In a caster's swivel bearing, this race passes the load from a fixed stem to the upper row of balls. The row has 21 steel balls of 3.5 mm on a 13 mm radius, with their centres 2.15 mm below the face of the stem's 19 mm collar, which bears on this piece. The 9 mm kingpin passes through it. Below the balls turns the fork's crown, whose flat top lies 3.9 mm under the collar's face and steps up inside the row to 2.4 mm under it; the dolly's body begins 3.6 mm above that face. The wheel stands off the axis, so up to 560 N can bear on one side of the row. Splashed water and grit must be kept off the balls, and 250,000 are needed a year.

Balls under 560 N on one side would dent soft steel, so the track must be hard; the rest of the piece only has to be a thin ring. I press it from 1.5 mm DC01 sheet, case harden it and zinc plate it.

The track has a radius of 1.77 mm for balls of 1.75 mm radius, so they run in a close groove without wedging. Inward it wraps 40 degrees round the balls and then bends flat, which makes a dish for the collar to sit in. The 9.2 mm hole, pierced after forming, centres it on the kingpin.

Outward it wraps 87 degrees and ends in a 0.8 mm lip, about 1 mm above the crown. That gap is far smaller than a ball, and the lip throws water outside the row. Grit finer than 1 mm and spray from the side can still pass under it, so the cap alone doesn't keep the balls clean: the row must be packed with water-resistant grease when the caster is put together.

The part in CadQuery (millimetres):

```python
"""Upper cap. Z is the height above the ground; the collar's face is at Z = 61.42."""

import math

import cadquery as cq

CROWN_Z = 57.5
BALL_D = 3.5
UPPER_R = 13
CAP_T, CAP_BEND, CAP_LIP = 1.5, 3, 0.8
UPPER_DISH = 40
UPPER_WRAP = 87
TRACK = BALL_D / 2 + 0.02
UPPER_Z = CROWN_Z + TRACK
KINGPIN_D = 9
PIN_PLAY = 0.2
hole = KINGPIN_D + PIN_PLAY
ball = (UPPER_R, UPPER_Z)


def polar(center, radius, angle):
    """Point at a radius and an angle in degrees about a center."""
    a = math.radians(angle)
    return (center[0] + radius * math.cos(a), center[1] + radius * math.sin(a))


under = TRACK
over = TRACK + CAP_T
start = 90 + UPPER_DISH
end = 90 - UPPER_WRAP
crest = (start + end) / 2

bend = polar(ball, TRACK + CAP_BEND, start)
bend_end = -90 + UPPER_DISH
bend_mid = -90 + UPPER_DISH / 2
bend_in = CAP_BEND - CAP_T

result = (
    cq.Workplane("XZ")
    .moveTo(hole / 2, bend[1] - CAP_BEND)
    .lineTo(bend[0], bend[1] - CAP_BEND)
    .threePointArc(polar(bend, CAP_BEND, bend_mid), polar(bend, CAP_BEND, bend_end))
    .threePointArc(polar(ball, under, crest), polar(ball, under, end))
    .lineTo(*polar(polar(ball, under, end), CAP_LIP, end - 90))
    .lineTo(*polar(polar(ball, over, end), CAP_LIP, end - 90))
    .lineTo(*polar(ball, over, end))
    .threePointArc(polar(ball, over, crest), polar(ball, over, start))
    .threePointArc(polar(bend, bend_in, bend_mid), (bend[0], bend[1] - bend_in))
    .lineTo(hole / 2, bend[1] - bend_in)
    .close()
    .revolve(360, (0, 0, 0), (0, 1, 0))
)
```
